Air from a generator engine's fan must pass between the cylinder's fins, not round them. This part closes the carburettor side and helps to carry the muffler duct.

- Datum: where cylinder axis and crankshaft axis meet; x toward the carburettor, y rearward, z up.
- The barrel's fins end at x = 57 mm, the head's at 57 to 58.2 mm. The head's top fin, at z = 170 to 173.6 mm, reaches x = 58.9 mm beside the inlet flange. Two bosses at x = 60 mm have M4 threads at (y, z) = (-26, 123.5) and (4, 67) mm.
- Front, y = -49 mm: the fan's duct ends at x = 60 and z = 175 mm. Below it the fan's drum, 195 mm wide inside, also opens beyond x = 60 mm, above z = 64 mm. There the crankcase's bell ends, a shallow tray behind the drum; it is open above from y = -49 to -41 mm.
- Rear, y = 80 mm: the muffler duct has M5 nuts at x = 70, z = 96 and 156 mm. Behind the head, from y = 52 mm, the way is open above. A matching part covers it beyond x = -4 mm.
- Below, at x = 60 mm: the bell ends at y = -37 mm, and behind it the crankcase stays under z = 58 mm. Its joint flange and cover, y = 32 to 61.5 mm, reach z = 61.5 mm. From there a shelf on the cover, its top at z = 58.5 mm and its edge at x = 60 mm, runs back to y = 79.6 mm.
- The inlet flange, 53 by 30 mm, passes through at (-14.5, 162) mm. The carburettor begins at x = 67 mm.
- Head about 205 °C; constant shaking.
- 30,000 a year.

The wall stands 1 to 3 mm from fins that may reach 205 °C, which rules out cheap plastics. Thin galvanised steel takes the heat, and at 30,000 a year a progressive die pierces, trims and bends it from strip. A sheet of 0.76 mm is enough for a wall that guides air and is screwed down at four points.

- **Wall.** It lies on the two bosses at x = 60 mm, in line with the fan's duct, so the air has a gap of only 1 to 3 mm beside the fins.
- **Inlet.** A notch from the upper edge follows the flange about 1 mm away. It is open above, because the flange rises higher than the wall.
- **Roof.** Behind the head the sheet folds inward at z = 175 mm and meets the matching part near the middle.
- **Rear tabs.** Two tabs, 22 mm wide, fold outward and hold the muffler duct by its M5 nuts.
- **Front ear.** A third fold, up to z = 81 mm, covers the corner where the drum opens past the wall. Alone it wouldn't shut it: air would escape behind the ear, through the bell's open top, by a hole of about 12 by 7 mm.
- **Flap.** So the wall's lower edge folds outward over the bell, to x = 75 mm and from the ear back to y = -36 mm. Gaps of up to 1 mm stay round it, one of about 2 mm below its rear end, between bell and wall, and one of about 2.5 mm at the corner, where the two folds need a notch so that the sheet doesn't tear.

CAD program (build123d, mm):

```python
"""Right shroud."""

import math
from build123d import *

def polar(r, angle, at=(0, 0)):
    return at[0] + r * math.cos(math.radians(angle)), at[1] + r * math.sin(math.radians(angle))


CLEAR = {3: 3.4, 3.5: 3.9, 4: 4.5, 4.2: 4.6, 5: 5.5, 6: 6.6, 8: 9}  # clearance hole for each screw
SIDES = (1, -1)
WAYS = {"X": Vector(1, 0, 0), "Y": Vector(0, 1, 0), "Z": Vector(0, 0, 1)}
PLANES = {"X": Plane.YZ, "Y": Plane.XZ, "Z": Plane.XY}  # a sketch across X is drawn in (y, z), across Y in (x, z), across Z in (x, y)
CASE_WALL, CASE_Y = 4, (-41, 48)
CASE_FLANGE, CASE_COVER_T = 17, 13
PAN_Y = 80
VALVE_X, VALVE_Y = -4, {"inlet": -14.5, "exhaust": 14.5}
INLET_Z = 162
HEAD_FIN_Y = (-58, 52)
INLET_PORT = (VALVE_Y["inlet"], INLET_Z)
SHROUD_X, SHROUD_SCREWS, SHELF_Z = (-76, 60), [(-26, 123.5), (4, 67)], 58.5  # a shelf on the cover is the floor of the hot air's way
FAN_COVER_D = 200
FAN_JOINT_Y = -49
SHROUD_Y, SHROUD_Z, SHROUD_T = (FAN_JOINT_Y + 0.2, PAN_Y - 0.5), (64.5, 175), 0.76
SHROUD_TAB, SHROUD_TABS = (18, 22), (96, 156)  # out from the wall, wide; their heights
SHROUD_FLAP, FOLD_NOTCH = (SHROUD_Y[0] + 2 * SHROUD_T, CASE_Y[0] + CASE_WALL + 1, 75), 1  # over the crankcase's bell: from y, to y, out to x; a notch frees each end of its fold
DUCT_BOLTS = [(SHROUD_X[s > 0] + s * 10, z) for s in SIDES for z in SHROUD_TABS]  # the shrouds carry the upper part of the muffler duct


def outline(corners, r=0):
    """A sketch through corners (u, v) or (u, v, radius); r rounds those that name no radius."""
    spots, ends, edges = [Vector(c[0], c[1]) for c in corners], [], []
    for k, (here, corner) in enumerate(zip(spots, corners)):
        radius = corner[2] if len(corner) > 2 else r
        if radius <= 0:
            ends.append((here, None, here))
            continue
        back, on = (spots[k - 1] - here).normalized(), (spots[(k + 1) % len(spots)] - here).normalized()
        half = math.acos(back.dot(on)) / 2
        leg = radius / math.tan(half)
        ends.append((here + back * leg, here + (back + on).normalized() * (radius / math.sin(half) - radius), here + on * leg))
    for k, (start, middle, end) in enumerate(ends):
        if (start - ends[k - 1][2]).length > 1e-6:
            edges.append(Edge.make_line(ends[k - 1][2], start))
        if middle is not None:
            edges.append(Edge.make_three_point_arc(start, middle, end))
    return Face(Wire(edges))


def disc(d, at=(0, 0)):
    return Face(Wire.make_circle(d / 2, Plane(origin=(*at, 0))))


def discs(d, spots):
    return [disc(d, at) for at in spots]


def sector(r0, r1, start, end):
    inner, outer = ([polar(r, a) for a in (start, (start + end) / 2, end)] for r in (r0, r1))
    return Face(Wire([Edge.make_line(inner[0], outer[0]), Edge.make_three_point_arc(*outer), Edge.make_line(outer[2], inner[2]), Edge.make_three_point_arc(*inner[::-1])]))


def laid(sketch, axis, at):
    return Pos(WAYS[axis] * at) * (PLANES[axis] * sketch)


def prisms(sketches, axis, start, end, draft=0):
    """Sketches extruded along an axis; with draft they narrow from start to end."""
    way, out = WAYS[axis] * (end - start), []
    for sketch in sketches if isinstance(sketches, list) else [sketches]:
        solid = Solid.extrude(laid(sketch, axis, start), way)
        if draft:
            walls = [f for f in solid.faces() if abs(f.normal_at().dot(WAYS[axis])) < 0.5]
            solid = solid.draft(walls, Plane(WAYS[axis] * start, z_dir=way), draft)
        out.append(solid)
    return out


def pad(sketches, axis, start, end, draft=0):
    add(prisms(sketches, axis, start, end, draft))


def pocket(sketches, axis, start, end, draft=0):
    add(prisms(sketches, axis, start, end, draft), mode=Mode.SUBTRACT)


def shroud_faces(side):
    """A shroud's wall (y, z), its roof (x, y), and its tabs (x, z) with the way each faces; each up to its bend."""
    wall, (low, top), (front, back), t = SHROUD_X[side > 0], SHROUD_Z, SHROUD_Y, SHROUD_T
    root, split, behind, (out, wide) = wall + 2 * side * t, VALVE_X + side * 0.2, HEAD_FIN_Y[1] - 3, SHROUD_TAB
    bell, flange, cover, arch = CASE_Y[0] + CASE_WALL + 2, CASE_Y[1] - CASE_FLANGE, CASE_Y[1] + CASE_COVER_T + 1.5, 63 if side > 0 else 88
    edge = [(bell, low), (bell, SHELF_Z), (flange, SHELF_Z), (flange, arch), (cover, arch), (cover, SHELF_Z - 2), (back, SHELF_Z - 2)]  # round bell, joint flange and shelf
    tabs = []
    for z in SHROUD_TABS:
        relief = [(back, wide / 2 + 2, 0.8), (PAN_Y - 3.5, wide / 2 + 2, 0.8), (PAN_Y - 3.5, wide / 2, 0.8), (PAN_Y - 2 * t, wide / 2, 0)]
        edge += [(y, z - off, r) for y, off, r in relief] + [(y, z + off, r) for y, off, r in relief[::-1]]
        tabs.append((outline([(root, z - wide / 2), (wall + side * out, z - wide / 2, 4), (wall + side * out, z + wide / 2, 4), (root, z + wide / 2)]), 1))
    edge += [(back, top - t, 0), (behind, top - t, 0), (behind, top - 3, 0.8)]
    if side > 0:  # round the inlet flange; an ear and a flap over the bell shut the corner beside the fan's duct
        (start, end, _), fold, notch = SHROUD_FLAP, low + 2 * t, FOLD_NOTCH
        edge[0] = (bell, fold + notch, 0.4)  # behind the flap's fold
        (y, z), ear = INLET_PORT, round(math.sqrt((FAN_COVER_D / 2) ** 2 - root ** 2)) + 2
        edge += [(y + 27.5, top - 3), (y + 27.5, z - 4.8, 7), (y, z - 17.7, 16), (y - 27.5, z - 4.8, 7), (y - 27.5, top - 3), (front, top - 3),
                 (front, ear + 2, 0.8), (front + 3.5, ear + 2, 0.8), (front + 3.5, ear, 0.8), (front + 2 * t, ear, 0),
                 (start, fold + notch, 0), (start + notch, fold + notch, 0.4), (start + notch, fold, 0), (end, fold, 0), (end, fold + notch, 0.4)]
        tabs.append((outline([(root, low), (79, low, 1), (79, low + 3, 1), (root + 2, ear, 1), (root, ear)]), -1))
    else:
        edge += [(front, top - 3), (front, low)]
    return outline(edge, 1), outline([(wall - side * t, behind), (wall - side * t, back), (split, back, 1), (split, behind, 1)]), tabs


side = 1

wall, (low, top), t = SHROUD_X[side > 0], SHROUD_Z, SHROUD_T
plate, roof, tabs = shroud_faces(side)
with BuildPart() as p:
    pad(plate, "X", wall, wall + side * t)
    pad(Pos(wall - side * t, top - t) * sector(t, 2 * t, 90 - 90 * side, 90), "Y", roof.bounding_box().min.Y, roof.bounding_box().max.Y)
    pad(roof, "Z", top, top + t)
    for tab_face, way in tabs:
        end, box = PAN_Y if way > 0 else SHROUD_Y[0], tab_face.bounding_box()
        pad(Pos(wall + 2 * side * t, end - 2 * way * t) * sector(t, 2 * t, 90 * way * (1 + side), 90 * way), "Z", max(box.min.Y, low + 2 * t + FOLD_NOTCH), box.max.Y)  # the ear's fold ends above the flap's
        pad(tab_face, "Y", end, end - way * t)
    (start, end, out), root = SHROUD_FLAP, wall + 2 * t
    pad(Pos(root, low + 2 * t) * sector(t, 2 * t, 180, 270), "Y", start + FOLD_NOTCH, end)
    pad(outline([(root, start), (out, start, 1), (out, end, 1), (root, end)]), "Z", low, low + t)  # the flap over the bell
    pocket(discs(CLEAR[4], SHROUD_SCREWS), "X", wall, wall + side * t)
    pocket(discs(CLEAR[5], DUCT_BOLTS), "Y", PAN_Y, PAN_Y - t)

result = p.part
```
